A steel channel that clamps a transformer's core is pushed closed by the coils, and this stiffener sits inside it near each end, eight to a transformer and 3200 a year. The channel's flanges are 80 mm apart inside; from the web's inner face one reaches 53 mm and the other 117 mm, and the inside bends have a 5 mm radius. An outer coil presses on the wide flange with up to 2.5 kN, centred 53 mm out, and a tie rod 24 mm out holds against it; the stiffener goes between the washers of that rod and of a stand bolt, which leave 27 mm free along the channel.

The push on the wide flange tries to bend it toward the narrow one, so the stiffener has to join web and both flanges in one plane. A flat piece of 5 mm S235, laser-cut and tumbled, does that without a bend and leaves room for welding between the washers.

- **110 mm along the wide flange, 50 mm along the narrow one.** It backs the wide flange to within 7 mm of its edge, well past the centre of the coil's push.
- **Sloping free edge.** Bending in the overhang fades toward its tip, so the depth can fade too. The tip keeps an 8 mm blunt end, since a feather edge would burn away in welding.
- **79.5 mm high.** It slips between flanges 80 mm apart with 0.5 mm to spare, a gap that the fillet welds bridge.
- **8 mm off both corners at the web.** Square corners would foul the 5 mm bends and hold the rib off the web.

The model, in CadQuery:

```python
"""Clamp rib. Ties a channel's flanges to its web beside a tie rod, and backs the wide one; the sniped corners clear the bends."""

import cadquery as cq

PLATE = 5
CLAMP_HEIGHT = 90
RIB_WIDTH, RIB_REACH, RIB_SNIPE, RIB_PLAY = 50, 110, 8, 0.5
GUSSET_TOE = 8

end = (CLAMP_HEIGHT - RIB_PLAY) / 2 - PLATE
outline = [
    (RIB_SNIPE, -end),
    (RIB_WIDTH, -end),
    (RIB_REACH, end - GUSSET_TOE),
    (RIB_REACH, end),
    (RIB_SNIPE, end),
    (0, end - RIB_SNIPE),
    (0, -end + RIB_SNIPE),
]

result = cq.Workplane("XZ").polyline(outline).close().extrude(PLATE / 2, both=True)
```
